On a drone's arm, a motor controller has to be held against a flat pad so that it can be taken off with two screws.

- The pad is 96 mm high and 34 mm wide, with M4 threads 43 mm above and below its centre, which is the datum.
- The controller lies on the pad. It is 76 mm high and 43 mm deep, and weighs about 0.5 kg.
- Its cooling fins start 16 mm outboard of the datum, and a lamp ends 40 mm inboard. Both must stay uncovered.
- It must be gripped firmly whatever its small variations in depth.
- Vibration at 29 to 38 Hz, rain.
- 480 a year.

A U-shaped strap over the controller, with a screw down each leg, answers this. It is profiled from 6061 plate, drilled in a jig and anodised.

The strap is 22 mm wide, so it stops 5 mm short of the fins. Its web is 5 mm thick. The opening is 76.4 mm high, which leaves 0.2 mm above and below the controller and keeps it from shifting. The legs are 9.8 mm thick, enough to hold a 4.5 mm hole for each M4 screw along their whole length.

The legs end 0.3 mm short of the pad. The screws therefore press the web on the controller; if the legs touched first, a slightly shallow controller would rattle. Inside corners have a 4.2 mm radius for an 8 mm cutter.

The model, in CadQuery:

```python
"""Controller bridge. Clamps a controller to the saddle; y = 0 is the saddle's pad."""

import cadquery as cq

CLEAR = {3: 3.4, 4: 4.5, 5: 5.5, 6: 6.6, 8: 9, 10: 10.5}  # clearance holes
CORNER = 4.2  # inside corners, for an 8 mm cutter
ESC_T = 43
ESC_H = 76
SADDLE_H = 96
BRIDGE_W, BRIDGE_WEB, BRIDGE_SCREW_Z, BRIDGE_GAP = 22, 5, 43, 0.3
SIDES = (1, -1)

pocket = (
    cq.Workplane("YZ")
    .rect(2 * ESC_T, ESC_H + 0.4)
    .extrude(BRIDGE_W / 2, both=True)
    .edges("|X")
    .fillet(CORNER)
)
screws = (
    cq.Workplane("XZ")
    .pushPoints([(0, s * BRIDGE_SCREW_Z) for s in SIDES])
    .circle(CLEAR[4] / 2)
    .extrude(-2 * ESC_T)
)
bridge = (
    cq.Workplane("YZ")
    .moveTo(BRIDGE_GAP, 0)
    .rect(ESC_T + BRIDGE_WEB - BRIDGE_GAP, SADDLE_H, centered=(False, True))
    .extrude(BRIDGE_W / 2, both=True)
    .edges("|X and >Y")
    .fillet(1.5)
    .cut(pocket)
    .cut(screws)
)

result = bridge
```
